This part is sewn on the back of a neoprene hand brace and holds the root of a powered thumb guide. The root has a tab of hook tape, 18 × 31 mm, and the therapist moves it to suit each hand.

Coordinates on the brace: x toward the thumb, y toward the wrist, in mm.
- The tab's front edge is centred at (56, 53) on a medium hand. From there it runs back at 45°, toward the wrist and the middle of the hand.
- The rod's thrust puts about 25 N of shear on the tab.
- Knuckle side: another patch ends at y 43 to 44.
- Thumb side: the brace's edge passes (51, 43), (66, 60) and (47, 78).
- Wrist side: a 20 mm strap starts at (18, 93) and runs toward the thumb, 13° toward the wrist.
- The brace is machine washed. 150 are needed a year.

Hook tape needs loop pile to grip, so this is a 1 mm loop fabric, cut flat by laser and sewn down. On the full tab, 25 N is only 0.045 MPa of shear.

The patch fills most of the free field, from x −31 to 64, so the thumb's root can be moved well in toward the middle of the hand. It starts at y 44 to 45, next to the knuckle patch. Along the thumb it stays 1.4 to 2.1 mm inside the brace's edge, which leaves room for the seam. Toward the wrist it steps back to y 81 between x 15 and 22 and so clears the strap's end, then runs on to y 95 beside it.

Corners are rounded to 2 mm. At the medium setting one rear corner of the tab overhangs the pile by 2 to 3 mm, which I accept, since the rest of the tab holds.

The model, in FreeCAD:

```python
"""Back patch."""

import FreeCAD as App
import Part
from FreeCAD import Vector

PATCH_T = 1
radius = 2

points = [(-31, 44), (50, 45), (64, 60), (44, 78), (22, 81), (15, 81), (12, 95), (-11, 89)]

outline = Part.makePolygon([Vector(x, y, 0) for x, y in points + points[:1]])
patch = Part.Face(outline).extrude(Vector(0, 0, PATCH_T))

corners = [e for e in patch.Edges if e.BoundBox.ZLength > PATCH_T / 2]
result = patch.makeFillet(radius, corners)
Part.show(result)
```
